On one side of a robot's shoulder, a round opening lets the fitter reach the joint's motor and wiring. Design what closes it.

Datum: the shoulder axis, with distances outward from the column's mid-plane. The seat is a face at 93 mm, in a recess 162 mm across. The opening is 138 mm. Six M4 threads lie on a 149 mm circle, the first at 25° from upright, toward the back. They go through the wall into the joint. A ring of foam on the seat must end up 1 mm thick. The motor's tail, 54 mm across, stands out to 101 mm. Its power lead loops round it, out to 63.5 mm from the axis and 95.5 mm from the mid-plane.

Outside, it should carry on the column's own curved surface, which lies 107 mm out at the axis and falls away toward the crown, the front and the back. At the crown, along the front and just above the axis at the back it drops below the seat, so the recess has no wall there. The arm is washed down to IP67 and gets the odd knock. It carries nothing. We build 100 arms a year.

The outside is a piece of a free-form surface, and 100 a year doesn't pay for a mould, so it is printed in PA12 powder with the dome up.

It is cut to 160.8 mm across, 0.6 mm clear of the recess's wall. At the crown, along the front and just above the axis at the back, where the surface falls below the inner face, it ends up to 5 mm further in, and still laps the metal round the opening by about 6 mm. The inner face starts at 94 mm, which leaves the foam its 1 mm. A hollow 128 mm wide and 9 mm deep goes to 103 mm, so the motor's tail has 2 mm of air and the wall over it is about 4 mm. The hollow's width clears the lead's loop by 0.5 mm.

Nylon creeps under a screw, and the foam would then lose its squeeze. So each screw bears on a steel limiter, 6 mm across and 4 mm long, that stands on the metal seat and sets the gap. The screw wells are 8 mm wide. Toward the front, the back and the crown the surface drops below the heads' level, so small round seats are added there to carry the limiters. The screws go in with thread lock, which seals their threads.

The model, in build123d:

```python
"""Near cover. The origin is on the shoulder axis, here A2, in the column's mid-plane: x up, y to the back. Outward is -z."""

import functools
import math
from bisect import bisect
from itertools import accumulate
from build123d import *

SHOULDER_Z, SHOULDER_X = 400, -25  # A2 over the mounting face; the arm faces -x
SUNK = {3: 6.5, 4: 8, 5: 10, 6: 11, 10: 20}  # counterbores
DRAFT = 1.2
GASKET_GAP = 1
LIMITER = {3: (3.2, 4.5, 6), 4: (4.3, 6, 4)}
SEAM = 0.6
COLUMN_ROWS = [(225, -104, 104, -104, 104, 2), (245, -101, 103, -104, 104, 2), (268, -89, 99, -104, 104, 2.1), (292, -76, 93, -105, 105, 2.4),
               (312, -74, 87, -105, 105, 2.9), (335, -89, 81, -106, 106, 3.7), (365, -108, 74, -107, 107, 4.9), (400, -116, 67, -107, 107, 5.5),
               (430, -111, 61, -107, 107, 5.5), (455, -97, 47, -105, 105, 5.5), (475, -76, 26, -96, 96, 5.5), (485, -56, 6, -83, 83, 5),
               (490, -39, -11, -60, 60, 4), (491, -30, -20, -42, 42, 3)]
NEAR_SEAT = 93
NEAR_COVER_D = 162
NEAR_PCD = 149
NEAR_ROOM = 128
NEAR_ANGLES = [25 + 60 * k for k in range(6)]
UPRIGHT = Plane(origin=(0, 0, 0), x_dir=(0, 0, 1), z_dir=(0, 1, 0))
SHOULDER = Pos(SHOULDER_X, 0, SHOULDER_Z) * UPRIGHT.location  # A2 in the column, z to the far side


def section(x, y0, y1, z0, z1, n, mid, slope):
    """The outline across X at x: y0 to y1 wide at height mid, z0 to z1 high. n: 2 an ellipse, 6 nearly square. Both halves lean in by slope, the draft."""
    y, half, edges = (y0 + y1) / 2, (y1 - y0) / 2, []
    for high in (z1 - mid, z0 - mid):
        lean = min(slope * abs(high), 0.6 * half)
        turns = [k * math.pi / 400 for k in range(401)]
        rise = [abs(math.sin(t)) ** (2 / n) if 0 < k < 400 else 0 for k, t in enumerate(turns)]
        fine = [(y + (half - lean * r) * math.copysign(abs(math.cos(t)) ** (2 / n), math.cos(t)), mid + high * r) for t, r in zip(turns, rise)]
        run = [0, *accumulate(math.dist(a, b) for a, b in zip(fine, fine[1:]))]
        spots = [(bisect(run, s := run[-1] * k / 16) - 1, s) for k in range(1, 16)]
        inner = [[a + (b - a) * (s - run[i]) / (run[i + 1] - run[i]) for a, b in zip(fine[i], fine[i + 1])] for i, s in spots]
        ways = [Vector(0, -lean, way * high).normalized() * (run[-1] / 16) for way in (1, -1)]
        edges.append(Edge.make_spline([Vector(x, *p) for p in (fine[0], *inner, fine[-1])], ways, parameters=list(range(17)), scale=False))
    return Wire(edges)


def barrel(row, depth):
    """Rows that close an end as a barrel about Z."""
    x, y0, y1, z0, z1, n, mid = row
    y, out = (y0 + y1) / 2, []
    for f in (0.12, 0.2, 0.3, 0.4, 0.5, 0.6, 0.7, 0.8, 0.87, 0.93, 0.97, 0.99, 1):
        fz = 1 - (1 - f) ** 4 * 1.3
        out.append((x + depth * (1 - math.sqrt(1 - f * f)), y + (y0 - y) * f, y + (y1 - y) * f, mid + (z0 - mid) * fz, mid + (z1 - mid) * fz, n, mid))
    return out


def even(rows):
    """Rows at even steps, on curves that pass through the given ones and never overshoot them."""
    steps = [math.hypot(b[0] - a[0], max(abs(v - u) for u, v in zip(a[1:5], b[1:5]))) for a, b in zip(rows, rows[1:])]
    rates = [[(v - u) / h for u, v in zip(a, b)] for a, b, h in zip(rows, rows[1:], steps)]
    slopes = [rates[0], *([2 * p * q / (p + q) if p * q > 0 else 0 for p, q in zip(a, b)] for a, b in zip(rates, rates[1:])), rates[-1]]
    out, count = [], min(max(round(sum(steps) / 11), 18), 52)
    for i in range(count):
        s, k = i * sum(steps) / (count - 1), 0
        while k < len(steps) - 1 and s > steps[k]:
            s, k = s - steps[k], k + 1
        t, h = s / steps[k], steps[k]
        out.append([(1 + 2 * t) * (1 - t) ** 2 * a + t * (1 - t) ** 2 * h * p + t * t * (3 - 2 * t) * b + t * t * (t - 1) * h * q
                    for a, b, p, q in zip(rows[k], rows[k + 1], slopes[k], slopes[k + 1])])
    return out


def body(rows, wall=0.0, start=None, end=None, at=Plane.XY):
    """A smooth solid along X through rows (x, y0, y1, z0, z1, n); with wall, the room inside it. start and end close it as a barrel of that radius."""
    rows = [(*r[:6], 0) for r in rows]
    if wall:
        near = [(rows[max(k - 1, 0)], rows[min(k + 1, len(rows) - 1)]) for k in range(len(rows))]
        rows = [(r[0], *(r[i] + wall * math.hypot(1, (b[i] - a[i]) / (b[0] - a[0])) * (1 if i % 2 else -1) for i in range(1, 5)), *r[5:]) for r, (a, b) in zip(rows, near)]
    for way, how in ((1, start), (-1, end)):
        first, rest = (rows[0], rows[1:]) if way > 0 else (rows[-1], rows[-2::-1])
        first = (first[0] + way * (wall if how else -bool(wall)), *first[1:])
        rows = ((barrel(first, way * (how[0] - wall)) if how else [first]) + rest)[::way]
    rows = even(rows)
    near = [(rows[max(k - 1, 0)], rows[min(k + 1, len(rows) - 1)]) for k in range(len(rows))]
    steep = [min(math.hypot(1, max(abs(b[1] - a[1]), abs(b[2] - a[2])) / (b[0] - a[0])), 2) for a, b in near]
    return Solid.make_loft([at * section(*r, math.tan(math.radians(DRAFT)) * s) for r, s in zip(rows, steep)])


UP = (Align.CENTER, Align.CENTER, Align.MIN)
CUT = Mode.SUBTRACT


def polar(pcd, angles, z=0):
    return [Pos(pcd / 2 * math.cos(math.radians(a)), pcd / 2 * math.sin(math.radians(a)), z) for a in angles]


def rod(d, z0, z1, mode=Mode.ADD):
    with Locations((0, 0, min(z0, z1))):
        Cylinder(d / 2, abs(z1 - z0), align=UP, mode=mode)


def turned(profile):
    """A solid of revolution about Z through (diameter, z) points; a third value chamfers that corner."""
    points = []
    for before, here, after in zip(profile[-1:] + profile[:-1], profile, profile[1:] + profile[:1]):
        corner = Vector(here[0] / 2, 0, here[1])
        points += [corner + (Vector(p[0] / 2, 0, p[1]) - corner).normalized() * here[2] for p in (before, after)] if len(here) > 2 else [corner]
    return Solid.revolve(Face(Wire.make_polygon(points)), 360, Axis.Z)


@functools.cache
def column_skin(wall=0):
    rows = COLUMN_ROWS
    if wall:  # the room's own crown, a wall lower
        rows = [r for r in rows if r[0] < 460] + [(472, -81, 31, -98, 98, 5.5), (480, -70, 20, -92, 92, 5.5)]
    return body(rows, wall, at=UPRIGHT)


def screw_wells(screws, m, seat_z, way):
    """Holes for a cover's limiters, and counterbores for its screws."""
    _, outside, length = LIMITER[m]
    with Locations(screws):
        rod(outside, seat_z, seat_z + way * 60, CUT)
        rod(SUNK[m], seat_z + way * length, seat_z + way * 60, CUT)


rim, screws = -NEAR_SEAT - GASKET_GAP, polar(NEAR_PCD, NEAR_ANGLES)
with BuildPart() as cover:
    add(SHOULDER.inverse() * column_skin())
    rod(NEAR_COVER_D - 2 * SEAM, rim, -200, Mode.INTERSECT)
    add(turned([(0, rim), (NEAR_ROOM, rim), (NEAR_ROOM, rim - 4), (NEAR_ROOM - 28, rim - 9), (0, rim - 9)]), mode=CUT)
    with Locations(screws):  # seats for the heads, where the dome falls away
        rod(10, rim, -NEAR_SEAT - LIMITER[4][2])
    screw_wells(screws, 4, -NEAR_SEAT, -1)

result = cover.part
```
